- Keeps the copper of a 220 V motor winding off the iron core, in one slot.
- The slot, measured from the motor's axis along its own centre line: flat floor at 53.8 mm with 0.5 mm corners; straight flanks that belong to parallel teeth, 10 mm wide and 30° apart; two shoes that close it toward the axis, leaving a mouth of 4.5 mm. Their backs slope from 36.1 mm at the mouth to 37.5 mm at the flanks.
- The core is 84 mm long. At both ends, insulators as wide as the teeth continue the flanks for 4.7 mm.
- Wire is laid in through the mouth, which must stay fully open.
- Wanted: 3 mm of surface between copper and iron at the core's ends, and as little lost slot as possible.
- Copper reaches about 136 °C at full load.
- 36,000 a year.

A thin film follows the slot's walls and takes little room from the copper. I use 0.25 mm PET, cut flat on a steel-rule die and folded hot over a form.

The folded section runs from one shoe round the floor to the other. A lip behind each shoe keeps wire off the iron there. Its end is cut square to the sloping lip, so with the middle of the film level with the shoe's tip, one corner would stand 0.06 mm into the mouth on each side. That would leave 4.38 mm of the 4.5 mm that must stay open. The middle therefore ends 0.2 mm short of the tip, measured across the slot, which clears the mouth by 0.14 mm a side. The folds have an inside radius of 0.5 mm, which film of this thickness takes.

The liner is 90 mm long. It stands 3 mm out of each end of the 84 mm core, lips included, and laps the insulators there. That gives the surface distance asked for.

Heat is the weak point. Plain PET film is normally rated for 130 °C, below the 136 °C expected, so insulation life has to be tested before this film is released.

The model, in CadQuery:

```python
"""Slot liner."""

from math import cos, radians, sin, tan
import cadquery as cq

SLOTS, LAM_T, LAMS = 12, 0.5, 168
STACK = LAM_T * LAMS
STATOR_BORE, TOOTH_W, SLOT_MOUTH = 70, 10, 4.5
SHOE_AT = 37.5
SLOT_FLOOR_AT = 53.8
LINER_T, LINER_R = 0.25, 0.5
LIP_BACK = 0.2  # the middle of each lip ends this far short of the mouth, which keeps the corner of its square end out of it
LINER_OUT = 3  # walls and lips stand out of both ends of the slot and lap the insulators: 3 of creepage from coil to iron


def polar(radius, angle):
    return radius * cos(radians(angle)), radius * sin(radians(angle))


def lean(height, draft):
    return height * tan(radians(draft))


def in_slot(along, across):
    """A point of the tooth's frame, with the slot centred on x."""
    c, s = polar(1, -180 / SLOTS)
    return along * c - across * s, along * s + across * c


def both_halves(half):
    """These points, then their mirror images across x."""
    return [*half, *((x, -y) for x, y in reversed(half))]


def whole_slot(mouth, inset):
    """From one side of the mouth round the floor, this far from the iron, to the other side."""
    x = SLOT_FLOOR_AT - inset
    return both_halves([*mouth, (x, (TOOTH_W / 2 + inset) / cos(radians(180 / SLOTS)) - lean(x, 180 / SLOTS))])


SHOE_TIP = cq.Vector(STATOR_BORE / 2 + 1.1, -SLOT_MOUTH / 2)
SHOE_ROOT = cq.Vector(*in_slot(SHOE_AT, TOOTH_W / 2))
SHOE_WAY = (SHOE_ROOT - SHOE_TIP).normalized()
SHOE_NORMAL = cq.Vector(-SHOE_WAY.y, SHOE_WAY.x)  # from the shoe into the slot


def on_shoe(across, inset):
    """The point of a slot that lies this far from its middle line and this far behind a shoe."""
    tip = SHOE_TIP + SHOE_NORMAL * inset
    return cq.Vector(tip.x - (across + tip.y) * SHOE_WAY.x / SHOE_WAY.y, -across)


def liner_line(inset):
    """A line of the liner's film, this far from the iron, with a lip behind each shoe."""
    flank = cq.Vector(*in_slot(0, 1))
    root = SHOE_ROOT + (SHOE_NORMAL + flank) * (inset / (1 + SHOE_NORMAL.dot(flank)))
    # the lips end square to the shoes
    end = on_shoe(SLOT_MOUTH / 2 + LIP_BACK, LINER_T / 2) + SHOE_NORMAL * (inset - LINER_T / 2)
    return whole_slot([(end.x, end.y), (root.x, root.y)], inset)


def at_bends(line):
    """Picks the upright edges at the bends of this line."""
    return lambda edge: any(
        abs(edge.Center().x - x) < 1e-3 and abs(edge.Center().y - y) < 1e-3 for x, y in line[1:-1]
    )


outside, inside = liner_line(0), liner_line(LINER_T)

liner = (
    cq.Workplane("XY")
    .workplane(offset=-LINER_OUT)
    .polyline([*outside, *reversed(inside)])
    .close()
    .extrude(STACK + 2 * LINER_OUT)
)
liner = liner.edges("|Z").filter(at_bends(inside)).fillet(LINER_R)
liner = liner.edges("|Z").filter(at_bends(outside)).fillet(LINER_R + LINER_T)

result = liner
```
